This link joins a 70 kg robot's shoulder to its elbow; 400 a year, indoors.

Datum: shoulder axis and the shoulder reducer's flange face. Distances run toward the robot.
- Shoulder reducer: 280 mm pilot, 12 long; sixteen M12 threads on 300. Its gears reach 32 mm behind the face, within 234 mm diameter.
- Elbow reducer: parallel axis 840 mm up, face at 49 mm, looking the same way; 172 mm pilot, nine M12 threads on 122, 8 mm locating pin at radius 61.
- Peak torque: 8,970 N m at the shoulder, 3,925 N m at the elbow.
- Shoulder buffers, 208 mm from the axis at 61 to 93 mm, stand 36 mm before and 30 mm behind the arm's centre line at its last positions.
- Two elbow buffers, 42 × 44 mm: 144 mm from the elbow axis, at 59 mm, seated 32 mm beyond the centre line of the elbow's stop dog at its last positions (135° forward and 130° back from straight up the arm).
- A 32 mm cable bundle is clamped outside near 300 and 590 mm.
- Both reducers need grease access on this side of their cycloid discs; the turntable and the elbow housing have ports on the other side.

The seats for both reducers face the same way, so one side of the arm can carry both joints and both seats can be milled in one clamping. Screws enter from the far side.

A closed box resists bending and twist best. I cast it in ductile iron, in sand with cores. Halfway up it is about 223 × 86 mm with 13 mm walls, a section modulus near 300,000 mm³ with its rounded corners. The 8,970 N m peak gives about 30 MPa, so stiffness and sound casting govern.

The hollow needs openings for its core: a 122 × 66 mm window toward the robot and two of 104 × 52 mm outside. The outer two have flat, tapped pads at 300 and 590 mm, whose covers can carry the cable clamps.

A lug near the hub meets the shoulder buffers, and two lugs at the head seat the elbow's. Each reducer room has two threaded grease ports. Both open on the same side of the discs, so new grease goes in here and drives the old out through the turntable's or the elbow housing's port, with the room's other port shut.

The part in CadQuery (millimetres):

```python
"""Lower arm. x points forward, y toward the robot and its motors, and z up the arm from the shoulder axis.

The shoulder reducer's flange face, the brief's datum, lies at y = -184. Axis 2 is the shoulder, axis 3 the elbow.
"""

import math
import cadquery as cq

ARM_L = 840
RANGES = {3: (-185, 80)}
X, Y, Z = cq.Vector(1, 0, 0), cq.Vector(0, 1, 0), cq.Vector(0, 0, 1)
STOCK = 3  # on cast faces that are machined
DRAFT = 2
LEAD = 0.8  # lead-in chamfer of a seat
PIN_SEAT = 2
PITCH = {3: 0.5, 4: 0.7, 5: 0.8, 6: 1, 8: 1.25, 10: 1.5, 12: 1.75, 16: 2}
TAP_DRILL = {3: 2.5, 4: 3.3, 5: 4.2, 6: 5, 8: 6.8, 10: 8.5, 12: 10.2, 16: 14}
DRILL_POINT, BLIND = 118, ("tap", "ream")  # holes of these kinds end in the drill's point
CLEARANCE = {3: 3.4, 4: 4.5, 5: 5.5, 6: 6.6, 8: 9, 10: 11, 12: 13.5, 16: 17.5, 20: 24}
COUNTERBORE = {5: 10, 6: 11, 8: 15, 10: 18, 12: 20, 16: 26}
PLUG_M = 10
ZERO_HOLE = (4, 3)  # diameter and depth: at the shoulder's zero it lines up with one like it in the turntable

# case: z of its nose, its flange's two faces and its tail; bolts: circle, count, thread
REDUCERS = {
    2: {"case": (12, 50, 80, 92), "body_d": 280, "case_bolts": (300, 16, 12)},
    3: {"out_d": 172, "out_bolts": (122, 9, 12), "dowel": 8},
}
OUT_2_Y = -104
OUT_3_Y = -135
RING_R = 175
ELBOW_BUFFER = (42, 44, 10)
BUFFER_SCREWS = [(-11, 0), (11, 0)]
ARM_PARTING = -186
ARM_WALL = 13
ARM_ROWS = [  # along the arm, rear, front, far side, motor side, fullness of the far side
    (-90, -134, 138, -232, -134, 3), (-40, -158, 174, -244, -134, 4.6), (10, -164, 185, -246, -134, 5.4), (70, -153, 180, -246, -134, 5.2),
    (130, -136, 167, -247, -135, 5), (200, -118, 149, -247, -144, 4.4), (320, -110, 122, -247, -158, 3.2),
    (480, -113, 110, -246, -160, 3), (680, -116, 104, -240, -160, 3), (780, -114, 101, -226, -158, 3), (850, -100, 96, -208, -156, 3)]
ARM_FULL = 7  # of the motor side
ARM_ROOM = (178, 736)
HUB_Y, HUB_BACK, HEAD_R, HEAD_Y, HEAD_BACK = -130, -242, 107, -114, -204
WINDOW, WINDOW_Z = (122, 66), 471
HATCH_Z = (300, 590)
HATCH = (150, 92)
HATCH_WINDOW = (104, 52)
HATCH_Y = -248
HATCH_SCREWS = [(x, y) for x in (-42, 42) for y in (-34, 34)]
ARM_LUG = (52, 186, 222, -92, 320)  # width, from, to, top, end of its ramp
ARM_PAD, ARM_PAD_Y = (-76, 401, 30), -156
ELBOW_DOG_ANGLE = 55
ELBOW_STOP, ELBOW_LUG_Y = (144, 32), -101


def polar(r, angle):
    return r * math.cos(math.radians(angle)), r * math.sin(math.radians(angle))


def circle_of(pcd, n, start=0):
    return [polar(pcd / 2, start + 360 * k / n) for k in range(n)]


def on_side(plane, point):
    return plane.toLocalCoords(point).toTuple()[:2]


def arm_plane(y, z=0, way=Y):
    """x runs up the arm."""
    return cq.Plane((0, y, z), Z, way)


def shifted(plane, at, z=0, angle=0):
    """A plane moved within itself, lifted by z and turned about its normal."""
    return cq.Plane(cq.Location(plane) * cq.Location((at[0], at[1], z), (0, 0, 1), angle))


def outline(*corners):
    """A polygon; a third number rounds that corner."""
    sketch = cq.Sketch().polygon([c[:2] for c in (*corners, corners[0])])
    for x, y, *radius in corners:
        if radius:
            sketch = sketch.reset().vertices(cq.NearestToPointSelector((x, y, 0))).fillet(radius[0])
    return sketch.reset()


def oblong(w, h, r=None):
    """A rectangle with round corners, or with round ends."""
    if r:
        return cq.Sketch().rect(w, h).vertices().fillet(r).reset()
    return cq.Sketch().slot(max(w, h) - min(w, h), min(w, h), 90 * (h > w))


def turned(*profile, at):
    """A solid of revolution about the z of a plane, from (radius, z) corners."""
    upright = cq.Plane(at.origin, at.xDir, -at.yDir)
    return cq.Workplane(upright).placeSketch(outline(*profile)).revolve(360, (0, 0, 0), (0, 1, 0))


def capped(profile):
    """Closes a profile on the axis."""
    return [(0, profile[0][1]), *profile, (0, profile[-1][1])]


def prism(sketch, at, height, draft=DRAFT):
    """A sketch drawn out of a plane, narrowing by its draft."""
    return cq.Workplane(at).placeSketch(sketch).extrude(height, taper=draft)


def blend(part, feature, radius):
    """Joins a feature to the part and rounds the edges where they meet."""
    old = cq.Compound.makeCompound(part.edges().vals() + feature.edges().vals())
    return (
        part.union(feature)
        .edges()
        .filter(lambda e: cq.Vertex.makeVertex(*e.positionAt(0.4).toTuple()).distance(old) > 0.01)
        .fillet(radius)
    )


def section(x, y0, y1, z0, z1, above, below, mid):
    """The outline of a link across x, widest at mid; above and below say how full it is (2 an ellipse, 6 nearly square)."""
    y, half, edges = (y0 + y1) / 2, (y1 - y0) / 2, []
    for high, power in ((z1 - mid, above), (z0 - mid, below)):
        lean = math.tan(math.radians(DRAFT)) * abs(high) * min(power - 2, 1)
        turns = [k * math.pi / 400 for k in range(401)]
        rise = [math.sin(t) ** (2 / power) if 0 < k < 400 else 0 for k, t in enumerate(turns)]
        fine = [cq.Vector(x, y + (half - lean * r) * math.copysign(abs(math.cos(t)) ** (2 / power), math.cos(t)), mid + high * r) for t, r in zip(turns, rise)]
        run = [0]
        for a, b in zip(fine, fine[1:]):
            run.append(run[-1] + (b - a).Length)
        points = [fine[0]]
        for k in range(1, 16):
            s = run[-1] * k / 16
            i = sum(r <= s for r in run) - 1
            points.append(fine[i] + (fine[i + 1] - fine[i]) * ((s - run[i]) / (run[i + 1] - run[i])))
        points.append(fine[-1])
        ways = [cq.Vector(0, -lean, way * high).normalized() * (run[-1] / 16) for way in (1, -1)]
        edges.append(cq.Edge.makeSpline(points, tangents=ways, parameters=list(range(17)), scale=False))
    return cq.Wire.assembleEdges(edges)


def row_at(rows, x):
    """The sizes at x, on curves that pass through the rows and never overshoot them."""
    rates = [[(v - u) / (b[0] - a[0]) for u, v in zip(a, b)] for a, b in zip(rows, rows[1:])]
    slopes = [rates[0], *([2 * p * q / (p + q) if p * q > 0 else 0 for p, q in zip(a, b)] for a, b in zip(rates, rates[1:])), rates[-1]]
    k = min(max(sum(r[0] <= x for r in rows) - 1, 0), len(rows) - 2)
    h = rows[k + 1][0] - rows[k][0]
    t = (x - rows[k][0]) / h
    return [(1 + 2 * t) * (1 - t) ** 2 * a + t * (1 - t) ** 2 * h * p + t * t * (3 - 2 * t) * b + t * t * (t - 1) * h * q for a, b, p, q in zip(rows[k], rows[k + 1], slopes[k], slopes[k + 1])]


def lofted(rows, wall=0, span=None, count=24):
    """A smooth body up the arm through rows of section sizes; with a wall, the room inside it."""
    x0, x1 = span or (rows[0][0], rows[-1][0])
    even = [row_at(rows, x0 + (x1 - x0) * k / (count - 1)) for k in range(count)]
    place = cq.Location(arm_plane(0))
    wires = [section(x, y0 + wall, y1 - wall, z0 + wall, z1 - wall, *rest).moved(place) for x, y0, y1, z0, z1, *rest in even]
    return cq.Workplane(obj=cq.Solid.makeLoft(wires))


def bore(plane, d, floor, top, at=(0, 0), fit=False):
    """A round face, recess or seat. fit: H7, with a lead-in at its top."""
    r = d / 2
    mouth = [(r, top - LEAD), (r + LEAD, top)] if fit else [(r, top)]
    return turned(*capped([(r, floor), *mouth]), at=shifted(plane, at))


def flat(plane, w, h, floor, top, at=(0, 0), angle=0, r=10):
    """A rectangular face or pocket with round corners."""
    shape = oblong(w, h, r if 2 * r < min(w, h) else None)
    return prism(shape, shifted(plane, at, floor, angle), top - floor, 0)


def holes(plane, kind, d, points, top, depth):
    """kind: drill, ream, tap (blind), tap through, port (fine thread, through) or counterbore."""
    shoulder = top - depth
    end = shoulder - (3 * PITCH[d] if kind == "tap" else 0)
    core = (TAP_DRILL[d] if kind == "tap" else d) / 2
    wall = [(d / 2, top), (d / 2, shoulder), *[(core, shoulder), (core, end)] * (end < shoulder)]
    tip = end - core / math.tan(math.radians(DRILL_POINT / 2)) * (kind in BLIND)
    tool = turned((0, tip), *wall[::-1], (0, top), at=cq.Plane.XY()).val()
    return cq.Workplane(plane).pushPoints(points).eachpoint(lambda loc: tool.moved(loc), True)


def elbow_buffer_at(end):
    """The seat of the buffer for one end of axis 3: x points away from the axis, z toward the elbow's dog."""
    y = ELBOW_LUG_Y - ELBOW_BUFFER[1] / 2 - 2
    return cq.Plane(
        cq.Location((0, y, ARM_L), (0, 1, 0), ELBOW_DOG_ANGLE + RANGES[3][end] - 90)
        * cq.Location((0, 0, 0), (1, 0, 0), 180 * (1 - end))
        * cq.Location((ELBOW_STOP[0], 0, -ELBOW_STOP[1]))
    )


ARM_SECTIONS = [(*row, ARM_FULL, far, ARM_PARTING) for *row, far in ARM_ROWS]
CASE_2_Y, CASE_2_HEADS_Y, CARRIER_3_HEADS_Y = OUT_2_Y - REDUCERS[2]["case"][2], -214, -163
HUB_FLOOR_Y, HUB_DISH_Y, HEAD_DISH_Y = -222, -236, -160
HUB_PORTS, HEAD_PORTS = [(-90, 0), (90, 0)], [(0, -28), (0, 28)]
ARM_PAD_HOLES = [(ARM_PAD[1] + s * ARM_PAD[2] / 2, ARM_PAD[0]) for s in (-1, 1)]
HEAD_PLANE = arm_plane(OUT_3_Y, ARM_L)

# The dog meets the buffer of axis 2
width, start, end, top, run_out = ARM_LUG
ramp = cq.Workplane(cq.Plane((0, top, end), X, (0, run_out - end, top + 160))).rect(400, 400).extrude(200)
dog = prism(oblong(run_out - start, width, 8), arm_plane(-168, (start + run_out) / 2), top + 168).cut(ramp)
dog = (
    dog.faces()
    .filter(lambda face: face.normalAt().y > 0.5)
    .edges()
    .filter(lambda edge: (edge.Center() - cq.Vector(0, top, end)).Length > 1)
    .fillet(4)
)

# The lower arm before it is cored
arm = lofted(ARM_SECTIONS, count=32).union(
    turned(*capped([(RING_R - 24, HUB_BACK, 10), (RING_R - 2, HUB_BACK + 36, 40), (RING_R, ARM_PARTING), (RING_R - 1.5, HUB_Y, 3)]), at=arm_plane(0))
)
head = turned(*capped([(HEAD_R - 9, HEAD_BACK - 12, 8), (HEAD_R + 1, ARM_PARTING), (HEAD_R - 2, HEAD_Y + STOCK)]), at=arm_plane(0, ARM_L))
arm = blend(arm, head, 12)
for z in HATCH_Z:
    arm = blend(arm, prism(oblong(*HATCH, 30), arm_plane(-225, z, -Y), -225 - HATCH_Y + STOCK), 6)
arm = blend(arm, dog, 12)
pad = prism(oblong(56, 26), shifted(arm_plane(-170), ARM_PAD[1::-1]), ARM_PAD_Y + STOCK + 170)
arm = blend(arm, pad, 5)
for side in (0, 1):  # stop lugs of axis 3
    stop = elbow_buffer_at(side)
    foot = stop.toWorldCoords((-23, 0, -16))
    arm = arm.union(prism(oblong(100, 40, 6), cq.Plane((foot.x, ARM_PARTING, foot.z), stop.xDir, Y), ELBOW_LUG_Y + STOCK - ARM_PARTING))

# The room inside the arm, its window and its hatches
arm = arm.cut(lofted(ARM_SECTIONS, ARM_WALL, ARM_ROOM, 12))
arm = arm.cut(prism(oblong(*WINDOW), arm_plane(-190, WINDOW_Z), 60, 0))
for z in HATCH_Z:
    arm = arm.cut(prism(oblong(*HATCH_WINDOW), arm_plane(-210, z, -Y), 70, 0))

# The rooms for the two reducers and the dishes behind them
arm = (
    arm.cut(turned(*capped([(133, HUB_FLOOR_Y, 8), (136, CASE_2_Y + STOCK), (165, CASE_2_Y + STOCK), (166.5, HUB_Y + 10)]), at=arm_plane(0)))
    .cut(turned(*capped([(130, HUB_BACK - 8), (122, HUB_DISH_Y, 6)]), at=arm_plane(0)))
    .cut(turned(*capped([(40, OUT_3_Y - 4), (42, OUT_3_Y + STOCK), (82, OUT_3_Y + STOCK), (83, HEAD_Y + STOCK), (HEAD_R - 1, HEAD_Y + STOCK), (HEAD_R, ELBOW_LUG_Y + 10)]), at=arm_plane(0, ARM_L)))
    .cut(turned(*capped([(84, HEAD_BACK - 40), (80, CARRIER_3_HEADS_Y - STOCK, 6), (50, CARRIER_3_HEADS_Y - STOCK), (46, HEAD_DISH_Y)]), at=arm_plane(0, ARM_L)))
)

# Hub
hub_plane = arm_plane(CASE_2_Y)
case, case_points = REDUCERS[2]["case"], circle_of(*REDUCERS[2]["case_bolts"][:2])
arm = (
    arm.cut(bore(hub_plane, 328, 0, STOCK + 1))  # case face
    .cut(bore(hub_plane, REDUCERS[2]["body_d"], case[2] - case[3] - 1, 0, fit=True))  # case pilot
    .cut(flat(hub_plane, 20, 104, ARM_PARTING - 14 - CASE_2_Y, HUB_Y - CASE_2_Y, (-RING_R - 6, 0)))  # gate
    .cut(flat(hub_plane, 64, 34, ARM_PAD_Y - CASE_2_Y, ARM_PAD_Y + STOCK + 1 - CASE_2_Y, ARM_PAD[1::-1]))  # clamp pad
    .cut(holes(hub_plane, "drill", CLEARANCE[12], case_points, 0, CASE_2_Y - CASE_2_HEADS_Y))  # case screws
    .cut(holes(hub_plane, "tap through", 8, ARM_PAD_HOLES, ARM_PAD_Y - CASE_2_Y, 24))  # clamp holes
)

# Head
out_d, dowel = REDUCERS[3]["out_d"], REDUCERS[3]["dowel"]
pcd, n, thread = REDUCERS[3]["out_bolts"]
arm = (
    arm.cut(bore(HEAD_PLANE, 2 * HEAD_R + 4, HEAD_Y - OUT_3_Y, ELBOW_LUG_Y - OUT_3_Y + STOCK + 1))  # head rim
    .cut(bore(HEAD_PLANE, out_d + 4, 7, HEAD_Y - OUT_3_Y))  # carrier room
    .cut(bore(HEAD_PLANE, out_d, 0, 7, fit=True))  # carrier pilot
    .cut(holes(HEAD_PLANE, "drill", CLEARANCE[thread], circle_of(pcd, n, 180 / n), 0, OUT_3_Y - CARRIER_3_HEADS_Y))  # carrier screws
    .cut(holes(HEAD_PLANE, "ream", dowel, [(pcd / 2, 0)], 0, dowel + PIN_SEAT))  # dowel
)

# Stop lugs
for side in (0, 1):
    stop, angle = elbow_buffer_at(side), ELBOW_DOG_ANGLE + RANGES[3][side]
    lug_at = on_side(HEAD_PLANE, stop.toWorldCoords((0, 0, -17)))
    seat_at = on_side(HEAD_PLANE, stop.toWorldCoords((4, 0, 10)))
    arm = (
        arm.cut(flat(HEAD_PLANE, 124, 60, ELBOW_LUG_Y - OUT_3_Y, ELBOW_LUG_Y - OUT_3_Y + STOCK + 1, lug_at, angle))  # lug top
        .cut(flat(HEAD_PLANE, 70, 20, ELBOW_LUG_Y - ELBOW_BUFFER[1] - 4 - OUT_3_Y, ELBOW_LUG_Y - OUT_3_Y + 1, seat_at, angle))  # buffer seat
        .cut(holes(stop, "tap", 5, BUFFER_SCREWS, 0, 11))  # buffer screws
    )

# Far side
far_plane = arm_plane(HATCH_Y, 0, -Y)
for z in HATCH_Z:
    arm = arm.cut(flat(far_plane, HATCH[0] + 10, HATCH[1] + 10, 0, STOCK + 1, (z, 0)))  # hatch face
arm = (
    arm.cut(bore(far_plane, 146, HATCH_Y - CARRIER_3_HEADS_Y, HATCH_Y - CARRIER_3_HEADS_Y + STOCK + 3, (ARM_L, 0)))  # carrier screw seats
    .cut(holes(far_plane, "counterbore", COUNTERBORE[12], case_points, 1, CASE_2_HEADS_Y - HATCH_Y + 1))  # case screw seats
    .cut(holes(far_plane, "tap through", 5, [(z + x, y) for z in HATCH_Z for x, y in HATCH_SCREWS], 0, 26))  # hatch screws
    .cut(holes(far_plane, "port", PLUG_M, HUB_PORTS, HATCH_Y - HUB_DISH_Y, 16))  # hub grease ports
    .cut(holes(far_plane, "port", PLUG_M, [(ARM_L + x, y) for x, y in HEAD_PORTS], HATCH_Y - HEAD_DISH_Y, 22))  # head grease ports
)

# Zero hole
arm = arm.cut(holes(cq.Plane((RING_R - 1, HUB_Y - 7, 0), Z, X), "ream", ZERO_HOLE[0], [(0, 0)], 0, ZERO_HOLE[1]))

result = arm
```
